- Joins one leg of a cooler's folding tube handle to its pivot.
- Datum: the pivot axis, with the handle upright.
- A nylon bush sits on the pivot: flange 24 mm across, then a spigot 12.5 mm in diameter and 3.2 mm long, on which this part turns. A 20 mm nylon washer, pushed by a spring, must press on this part and not on the spigot.
- The leg is a 14.3 mm tube beside it, starting 35 mm above the axis and straight to 178 mm. Two 5 mm rivets go through both, 55 and 125 mm above the axis.
- Load: 250 N along the leg.
- Folds 135° either way, close to the cooler's end wall.
- Salt spray; 10,000 a year, the same for left and right.

Flat faces to rub on and a flat seat for the rivets suggest plain sheet. It is blanked from 3.42 mm 304 stainless in one die, with no bends, so one shape serves both sides. It gets the handle's powder coat.

The thickness stands 0.22 mm proud of the bush's spigot, and the washer therefore presses on the strap. The pivot hole is 13 mm, half a millimetre over the spigot. In a 22 mm strip that leaves 9 mm of metal: 250 / (9 × 3.42) = 8 MPa, so the straight pull is no problem.

The lower end is rounded about the pivot at 11 mm radius, which keeps the same outline there as the handle folds. The strap runs up to 152 mm, well past the upper rivet, and ends before the tube begins to bend. The rivet holes are 5.3 mm.

The part in CadQuery (millimetres):

```python
"""Strap. Riveted inside the bail's leg once the grip is on; the pivot hole is at the origin, and +X runs up the leg.
PIVOT_Z, STRAP_TOP and RIVETS_Z are heights on the cooler, whose pivot axis is at 235."""

import cadquery as cq

PIVOT_Z = 235
STRAP_W, STRAP_T, STRAP_TOP, STRAP_R, STRAP_HOLE = 22, 3.42, 387, 2, 13
RIVET_HOLE = 5.3
RIVETS_Z = (290, 360)

strap = (
    cq.Workplane("XY")
    .box(STRAP_TOP - PIVOT_Z, STRAP_W, STRAP_T, centered=(False, True, False))
    .edges("|Z and >X")
    .fillet(STRAP_R)
)
strap = strap.union(cq.Workplane("XY").circle(STRAP_W / 2).extrude(STRAP_T))
strap = strap.cut(cq.Workplane("XY").circle(STRAP_HOLE / 2).extrude(STRAP_T))
strap = strap.cut(
    cq.Workplane("XY")
    .pushPoints([(z - PIVOT_Z, 0) for z in RIVETS_Z])
    .circle(RIVET_HOLE / 2)
    .extrude(STRAP_T)
)

result = strap
```
